Two belt stages turn a robot's tool, and this part links them. Heights are from the pad on which its bearing housing is clamped. Two bearings, 10 × 26 × 8 mm, sit at z = -7 to 1 and 11 to 19. Above them a 4 mm spacer and a 16-tooth pulley reach z = 49; its belt's middle is at 32.5 and its two set screws, a quarter turn apart, at 45.5. Below, another spacer and an 80-tooth pulley reach z = -31, with set screws at -27.5. Both pulleys have 10 mm H7 bores and no keyways, and the lower one is taken off whenever its belt is changed. The peak torque is 2.8 N m at up to 1,750 rpm, with a pull of 220 N in the upper belt. It runs indoors in both directions. 300 a year.

Bearings and pulleys set a 10 mm shaft. The heaviest load is the upper belt, 17.5 mm from the middle of its bearing: 220 × 17.5 = 3,850 N mm, or 39 MPa in bending, with 14 MPa in torsion from 2.8 N m. Belt preload adds to this, but C45 has ample reserve without hardening.

The shaft is turned from both ends and is 82 mm long, 1 mm past each pulley. Between the bearings it is Ø13, and these two shoulders set the inner rings 10 mm apart.

The seats are ground to two sizes. Under the bearings it is 10.01 mm, a light press. Under the pulleys it is 9.98 mm, so the lower one slides off by hand.

Each end has two flats, a quarter turn apart, 0.5 mm deep and 9 mm long. The set screws bear on them, and any burr they raise lies below the round and cannot jam the bore. Blackening protects the steel and leaves the seats at size.

The model, in OpenSCAD:

```openscad
// Countershaft.

$fn = 96;
eps = 0.01;

FORE = 180;  // directions around the shaft
LEFT = 270;
LEAD_IN = 0.5;

SHAFT_FLAT = 0.5;
COUNTER_SHAFT = 10;
COUNTER_BEARING = [26, 8];
// over the bearings and over the shaft, from the frame's pad
COUNTER_SPAN = [-7, 19];
COUNTER_ENDS = [-32, 50];
COUNTER_SEATS = [COUNTER_SPAN[0] + COUNTER_BEARING[1], COUNTER_SPAN[1] - COUNTER_BEARING[1]];
// ground
JOURNAL = COUNTER_SHAFT + 0.01;
PULLEY_SEAT = COUNTER_SHAFT - 0.02;
COLLAR = 13;
// (diameter, z) from the top down
COUNTERSHAFT = [
    [PULLEY_SEAT - 2 * LEAD_IN, COUNTER_ENDS[1]],
    [PULLEY_SEAT, COUNTER_ENDS[1] - LEAD_IN],
    [PULLEY_SEAT, COUNTER_SPAN[1] + 1],
    [JOURNAL, COUNTER_SPAN[1]],
    [JOURNAL, COUNTER_SEATS[1]],
    [COLLAR, COUNTER_SEATS[1]],
    [COLLAR, COUNTER_SEATS[0]],
    [JOURNAL, COUNTER_SEATS[0]],
    [JOURNAL, COUNTER_SPAN[0]],
    [PULLEY_SEAT, COUNTER_SPAN[0] - 1],
    [PULLEY_SEAT, COUNTER_ENDS[0] + LEAD_IN],
    [PULLEY_SEAT - 2 * LEAD_IN, COUNTER_ENDS[0]]
];
COUNTER_FLAT_LENGTH = 9;

// Half the section of a round piece, from its outside as (diameter, z) from the top down.
module section(outside) {
    polygon([
        [0, outside[0][1]],
        for (p = outside) [p[0] / 2, p[1]],
        [0, outside[len(outside) - 1][1]]
    ]);
}

// A flat for a set screw, on that side of a shaft.
module flat(out, radius, z0, z1) {
    rotate([0, 0, out])
        translate([radius - SHAFT_FLAT, -radius, min(z0, z1)])
            cube([2, 2 * radius, abs(z1 - z0)]);
}

difference() {
    rotate_extrude() section(COUNTERSHAFT);
    for (out = [FORE, LEFT], end = COUNTER_ENDS)
        flat(out, COUNTER_SHAFT / 2, end + sign(end) * eps, end - sign(end) * COUNTER_FLAT_LENGTH);
}
```
